This panel closes the rear of a robot's cleaning head, where links, duct and leads enter. Heights are from the duct's axis, depths from the head's rear face.
- Head outline: from −49 to +26 mm, rear corners rounded at 16 below and 20 above. The hood's edge lies 18.5 ahead on top, the end caps 103 to either side.
- Below, the end plates' rims reach to 10.3 ahead, and the mop turns between them: 32 mm, its axis 25 ahead at −36.
- Duct: oval 49 × 23 mm, bead 0.8.
- Two link lugs: 41.1 to 44.7 mm either side, from −35.5 to +11.5. Lugs, duct and drain nipple are in place before the panel.
- Drain nipple: 6.4 mm, in the middle at −23, for an 8 mm hose.
- A harness and a 4 mm hose: 34.5 either side, at +6; the harness comes with its plug on.
- Frame screws, 2.9 mm: ±33, at −8.4.
- A neck cover 100 mm wide, top at +17.5 with 9 mm corners, swings behind: its top edge is 5 mm away, its eyes at the sides 1 mm, with the cover level. It turns about pins 7 mm behind, at +6: up to 34° toward the panel as the head is lowered, 11° away as it is lifted. Hide the gap above it.
- Visible, splashed.
- Quantity: 30,000 yearly.

Lugs, duct and drain are already in place, so the panel has to slide on from behind over them. Each opening therefore runs straight through: an oval of 51.1 × 25.1 mm for duct and bead, two slots of 4.4 × 49.5 mm for the lugs, and a 9 mm hole for the drain.

The openings for harness and hose run into the duct's oval. The harness's plug goes through the oval before the panel slides over the duct, and its leads are then laid sideways into an opening only 7 mm high.

The wall is 2.2 mm PC-ABS and continues the head's outline, with 0.2 mm to the end caps and 0.3 mm to the hood. A visor reaches 8 mm back over the neck cover and follows its outline, 4 mm outside it; draft thins it from 1.5 mm at the root to 1.2 mm at its edge. It hides the joint from above over the cover's whole swing. With the head fully lifted the cover's top edge swings back to 7.3 mm behind the panel, where a visor of 4.5 mm would show a slit of nearly 3 mm. With the head right down, at 34°, the cover's top rises 3 mm under the visor's edge and still clears it by 0.8 mm, measured square to the cover's slope.

A small flat on the lower edge takes the mould's gate, out of sight.

CAD program (CadQuery, mm):

```python
"""Head back.

x runs back from the robot's wheel axle, y to its right, z up from the floor:
the head's rear face is at x = -81, the duct's axis at z = 78.
"""

import math
import cadquery as cq

SIDES = (1, -1)
SKIN = 2.2
DRAFT = 0.6
CLEAR = 3.2
NECK_HALF = 50
NECK_TOP = 95.5
DUCT_Z = 78
DUCT_W = 49
DUCT_H = 23
BEAD = 0.8
HEAD_FRONT = -183
HEAD_REAR = -81
HEAD_BOTTOM = 29
HEAD_TOP = 104
HEAD_EDGE = 20
HEAD_SEAM = 103
HOOD_SEAM = -99.5
BACK_SCREWS, NECK_HOLES = [(s * 33, 69.6) for s in SIDES], [(s * 34.5, 84) for s in SIDES]
VISOR_START = -92
VISOR_END = -73
DRAIN = (0, 55)


def lean(height, degrees=DRAFT):
    return height * math.tan(math.radians(degrees))


def across(x):
    """A workplane across x, drawn in (y, z)."""
    return cq.Workplane("YZ", origin=(x, 0, 0))


def head(inset=0):
    """The head's block, rounded along its rear edges."""
    return (
        cq.Workplane("XY")
        .box(
            HEAD_REAR - HEAD_FRONT - 2 * inset,
            2 * (HEAD_SEAM - 0.2),
            HEAD_TOP - HEAD_BOTTOM - 2 * inset,
            centered=(False, True, False),
        )
        .translate((HEAD_FRONT + inset, 0, HEAD_BOTTOM + inset))
        .faces(">X").edges(">Z").fillet(HEAD_EDGE - inset)
        .faces(">X").edges("<Z").fillet(16 - inset)
    )


def visor_block(grow, taper):
    grow += 3.8
    section = (
        cq.Sketch()
        .rect(2 * (NECK_HALF + grow), NECK_TOP - 60 + 2 * grow)
        .vertices()
        .fillet(9 + grow)
    )
    return (
        cq.Workplane("YZ", origin=(VISOR_START, 0, (60 + NECK_TOP) / 2))
        .placeSketch(section)
        .extrude(VISOR_END - VISOR_START, taper=taper)
    )


land = HEAD_BOTTOM + 1.8  # a flat for the gate on the lower edge
back = (
    cq.Workplane("XZ")
    .polyline([(-91, land), (-70, land), (-70, 110), (HOOD_SEAM + 0.3, 110), (HOOD_SEAM + 0.3, 70), (-91, 70)])
    .close()
    .extrude(HEAD_SEAM - 0.2, both=True)
    .intersect(head())
    .cut(head(SKIN))
)

# visor over the neck cover's front edge, which swings back as the head lifts; the cover's top rises under it as the head is lowered
arch = (
    cq.Workplane("XZ")
    .polyline([
        (VISOR_START, 89),
        (VISOR_END, 89 + lean(VISOR_END - VISOR_START)),
        (VISOR_END, 110),
        (VISOR_START, 110),
    ])
    .close()
    .extrude(60, both=True)
)
visor = visor_block(1.6, DRAFT).cut(visor_block(0, -DRAFT)).intersect(arch)
back = back.union(visor.cut(head(SKIN / 2)))

duct = (
    across(-90)
    .center(0, DUCT_Z)
    .slot2D(DUCT_W + 2 * (BEAD + 0.25), DUCT_H + 2 * (BEAD + 0.25))
    .extrude(HEAD_REAR + 1 + 90)
)
slots = (
    across(-90)
    .pushPoints([(s * (40.7 + 45.1) / 2, (41.5 + 91) / 2) for s in SIDES])
    .rect(45.1 - 40.7, 91 - 41.5)
    .extrude(HEAD_REAR + 1 + 90)
    .edges("|X")
    .fillet(1.5)
)
screws = across(-85).pushPoints(BACK_SCREWS).circle(CLEAR / 2).extrude(HEAD_REAR + 85)
drain = across(-85).pushPoints([DRAIN]).circle(9 / 2).extrude(HEAD_REAR + 85)
# harness and hose are laid in from the duct's opening
neck_holes = (
    across(-86)
    .pushPoints([(y - math.copysign(4.5, y), z) for y, z in NECK_HOLES])
    .slot2D(16, 7)
    .extrude(HEAD_REAR + 1 + 86)
)

result = back.cut(duct).cut(slots).cut(screws).cut(drain).cut(neck_holes)
```
